We need a floor for a rover's electronics, hung under two frame rails and above the drive motors. Origin: the rover's middle, x rearward, y to the right; heights from the rails' underside.

- Rails: M3 threads at (-48,±117), (64,±117), placed within 0.5 mm.
- Two driver boards centred on (-26,-5) and (41,-5), M3 holes 48 x 32 mm apart.
- Control board: M3 holes at x -49, 10, 69 and y 23, 101.
- Converter: M3 threads in its base at (-39,-83), (61,-83).
- Motor leads come up at (0,-39); their plugs need a 19 mm opening with a soft edge.
- The motor saddles' tops are 4.5 mm down.
- Two support pins at x -14, beyond y ±114, have their tops 2 mm down. The frame, about 2 kg, rests over them while it is bolted.

Free space runs from x -65 to 83, y ±123. The electronics weigh about 0.5 kg. Indoors, one a year.

This is a flat plate with holes, so it is laser-cut from 5052 sheet. The support pins settle its thickness: at 2 mm it fills the space between rails and pins, and the frame's weight passes straight through it. It also leaves 2.5 mm over the motor saddles, enough for the low screw heads underneath.

The plate is 140 x 242 mm, which keeps 3 mm from the front posts, 5 mm from the bar behind and 2 mm from each side.

The four rail holes are 4 mm for M3, so they take up the 0.5 mm error of the rails' threads. Fourteen 4.2 mm holes take clinched standoffs, so each board is screwed down from above with no nut to hold. The converter's two holes are plain, for screws from below. A 25 mm hole takes a rubber grommet with a 19 mm bore for the motor leads.

The model, in CadQuery:

```python
"""Deck. Origin: the rover's middle, on the plate's underside, 2 mm below the rails' underside."""

import cadquery as cq

LEFT, RIGHT = SIDES = (-1, 1)
CLEAR = {3: 3.4, 4: 4.5, 5: 5.5, 6: 6.6}  # clearance holes, ISO 273
CLINCH_HOLE = {3: 4.2, 4: 5.4, 5: 6.4}
PLATE_Y = 123
CORNER_R = 3
SHEET_T = 2
POST = 10
FRAME_HOLE = 4
POST_SHIM = (12, 24, 1)  # width, height and thickness of the shims between the frame's posts and the sides of the free space
FRAME_Y = PLATE_Y - POST_SHIM[2]
POST_Y = FRAME_Y - POST / 2
DECK_SCREW_X = (-48, 64)
DECK_X = (-62, 78)
DECK_W = 2 * FRAME_Y - 2
DECK_GROMMET_AT = (0, -39)
DECK_GROMMET_HOLE = 25
DRIVER_AT = {LEFT: (-26, -5), RIGHT: (41, -5)}
DRIVER_HOLES = [(x, y) for x in (-24, 24) for y in (-16, 16)]
CONTROL_AT = (10, 62)
CONTROL_HOLES = [(x, y) for x in (-59, 0, 59) for y in (-39, 39)]
CONVERTER_AT = (11, -83)
CONVERTER_HOLES = [(-50, 0), (50, 0)]


def shifted(points, by):
    return [(x + by[0], y + by[1]) for x, y in points]


def both_sides(xs, y):
    return [(x, s * y) for s in SIDES for x in xs]


DECK_STANDOFFS = [p for s in SIDES for p in shifted(DRIVER_HOLES, DRIVER_AT[s])] + shifted(CONTROL_HOLES, CONTROL_AT)

deck = (
    cq.Workplane("XY")
    .moveTo(sum(DECK_X) / 2, 0)
    .rect(DECK_X[1] - DECK_X[0], DECK_W)
    .extrude(SHEET_T)
    .edges("|Z")
    .fillet(CORNER_R)
    .faces(">Z")
    .workplane(origin=(0, 0, 0))
    .pushPoints(both_sides(DECK_SCREW_X, POST_Y))
    .hole(FRAME_HOLE)
    .pushPoints(shifted(CONVERTER_HOLES, CONVERTER_AT))
    .hole(CLEAR[3])
    .pushPoints(DECK_STANDOFFS)
    .hole(CLINCH_HOLE[3])
    .pushPoints([DECK_GROMMET_AT])
    .hole(DECK_GROMMET_HOLE)
)

result = deck
```
